One of four rods from which an outdoor current sensor hangs on a 24 mm live conductor, this one also leads a 4.5 mm screened cable to a field sensor on its side. From its rear end, it sits 31 mm deep in a 14.25 mm socket, is held by a 2.9 mm tapping screw at 15 mm and a 2 mm spring pin at 20.2 mm, lets the cable out at 103 mm, takes a 2.2 mm screw for the screen's tag at 121 mm, and bears on the conductor at 180 mm, beyond which it needs 10 mm more; seen from the front end, the screw lies 15° anticlockwise of the cable's exit, the conductor 75° clockwise and the pin 109.5° clockwise. It carries 20 N at the conductor or 20 N sideways at its end, must pass the line's charging current into the pin, and ten are made a year.

A tube gives stiffness for little mass and leads the cable inside. I saw it from 14 × 0.8 mm aluminium, 192 mm long, which leaves 12 mm beyond the conductor and 0.25 mm in the socket for adhesive. Aluminium also carries the charge; the anodising leaves a bare strip where the line touches. The pin needs bare metal too, as the film insulates: its 2 mm hole must be drilled after anodising.

Sideways, 20 N gives 20 × 161 = 3.2 N·m at the socket's mouth. Over 104 mm³ that is 31 MPa, low for 6061-T6.

The cable leaves by a slot 18 × 5.5 mm, long enough for it to slant out instead of bending sharply. Its round ends suit a small end mill. The slot lies where the moment has dropped to about 2 N·m, so the weakened section sees some 29 MPa. The screen's 1.7 mm pilot hole is in line with the slot. The screw's pilot is 2.3 mm and the pin's hole 2 mm, each through one wall only.

CAD program (CadQuery, mm):

```python
"""Back sensor rod. Its rear end is z = 0, but the values named Y count from the screw, 15 mm further on."""

import math
import cadquery as cq

TAPPING_PILOT = 2.3
SMALL_PILOT = 1.7
ROD_D, ROD_WALL, ROD_X, ROD_Z, ROD_Y, ROD_L = 14, 0.8, -27, -3, -15, 192
ROD_SKEW = 2.5                  # degrees that the rod and its socket lean sideways, so that the rods of a pair pass each other
ROD_SLOT_Y, ROD_SLOT = 88, (18, 5.5)
SLOT_TURN = 75                  # degrees round the rod, from the side that bears on the conductor to the cable's exit
SCREEN_Y = 106                  # here a tag joins the cable's screen to the rod
COIL_WIRE = 1.1
COIL_R = 7
COIL_Z = 3.3
LEG_SCREW_X = -17.5
BOND_PIN_D = 2


def polar(r, angle, about=(0, 0)):
    return (about[0] + r * math.cos(math.radians(angle)), about[1] + r * math.sin(math.radians(angle)))


def turned(point, angle, about=(0, 0)):
    """The point turned round the origin, then moved to about."""
    return polar(point[1], angle + 90, polar(point[0], angle, about))


BOND_PIN_Y, BOND_PIN_UP = turned((COIL_R - (COIL_WIRE + BOND_PIN_D) / 2, COIL_Z - ROD_Z), ROD_SKEW)
BOND_PIN_RISE = math.degrees(math.atan2(BOND_PIN_UP, LEG_SCREW_X - ROD_X))


def rod_tube(turn):
    """Along z from its rear end; the screw's hole faces -y, and the bond pin's rises from -x, less the turn."""
    screw_hole = (
        cq.Workplane("XZ", origin=(0, 0, -ROD_Y))
        .circle(TAPPING_PILOT / 2)
        .extrude(ROD_D)
        .rotate((0, 0, 0), (0, 0, 1), -turn)
    )
    bond_pin_hole = (
        cq.Workplane("XZ", origin=(0, 0, BOND_PIN_Y - ROD_Y))
        .circle(BOND_PIN_D / 2)
        .extrude(ROD_D)
        .rotate((0, 0, 0), (0, 0, 1), -turn - 90 - BOND_PIN_RISE)
    )
    return (
        cq.Workplane("XY")
        .circle(ROD_D / 2)
        .circle(ROD_D / 2 - ROD_WALL)
        .extrude(ROD_L)
        .cut(screw_hole)
        .cut(bond_pin_hole)
    )


turn = SLOT_TURN

# the cable leaves for the field sensor
slot = (
    cq.Workplane("YZ", origin=(0, 0, ROD_SLOT_Y - ROD_Y))
    .slot2D(*ROD_SLOT, angle=90)
    .extrude(-ROD_D)
)
screen_hole = (
    cq.Workplane("YZ", origin=(0, 0, SCREEN_Y - ROD_Y))
    .circle(SMALL_PILOT / 2)
    .extrude(-ROD_D)
)

result = rod_tube(turn).cut(slot).cut(screen_hole)
```
